Please design the piece that holds a ceramic cartridge down in a basin mixer. A plumber must be able to undo it from above with an ordinary spanner. 4,000 a year.

Heights count from the cartridge's shoulder, which is 35 across. A collar of 26 rises 11 from it, and the lever's foot swings inside that same circle above. The tap's body has an M38 x 1 inside thread from -1 up to its rim at 12. A cover is screwed into the same thread later: it reaches down to 7, its inside is 34 wide up to 17.5, and it narrows above that. The cover is off when the cartridge is changed.

At the 16 bar test, three port seals 9.8 across push the cartridge up. The lever can also tip it with about 14 N·m. Limescale and damp are normal here.

The seals push with 3 x 75 mm² x 1.6 MPa, about 360 N. The lever's 14 N·m adds roughly 450 N at one edge. A 6.5 long M38 x 1 thread takes that at a few MPa, and it ends 0.5 below the cover's thread.

A spanner can't reach into the body, so the nut has to grow past the rim. Above the thread it steps in to a crown of 33.5, which passes inside the cover's 34. The crown rises to 17, half a millimetre below where the cover narrows. Its top 6 is a 30 mm hexagon with the corners cut off by the crown's round; 5 of it stands above the rim, enough for a flat spanner.

The bore is 26.5, to slip over the collar, and leaves 1.75 of wall at the hexagon's flats.

I turn it from hollow C360 brass bar, which saves drilling out the middle, and mill the flats. Brass doesn't rust into the thread.

The part in FreeCAD (millimetres):

```python
"""Ring nut."""

import math

import FreeCAD as App
import Part
from FreeCAD import Vector

NUT_D, NUT_H, NUT_BORE = 38, 6.5, 26.5  # ring nut M38 x 1
CROWN_D, CROWN_H, HEX_AF, HEX_H = 33.5, 10.5, 30, 6  # its hexagon stands above the body's rim, for a 30 mm spanner

nut = (
    Part.makeCylinder(NUT_D / 2, NUT_H)
    .fuse(Part.makeCylinder(CROWN_D / 2, NUT_H + CROWN_H))
    .cut(Part.makeCylinder(NUT_BORE / 2, NUT_H + CROWN_H))
)

hex_z = NUT_H + CROWN_H - HEX_H
hex_r = HEX_AF / 2 / math.cos(math.pi / 6)
corners = [
    Vector(hex_r * math.cos(i * math.pi / 3), hex_r * math.sin(i * math.pi / 3), hex_z)
    for i in range(6)
]
hexagon = Part.Face(Part.makePolygon(corners + corners[:1])).extrude(Vector(0, 0, HEX_H))
hex_cut = Part.makeCylinder(NUT_D / 2, HEX_H, Vector(0, 0, hex_z)).cut(hexagon)

result = nut.cut(hex_cut).removeSplitter()
Part.show(result)
```
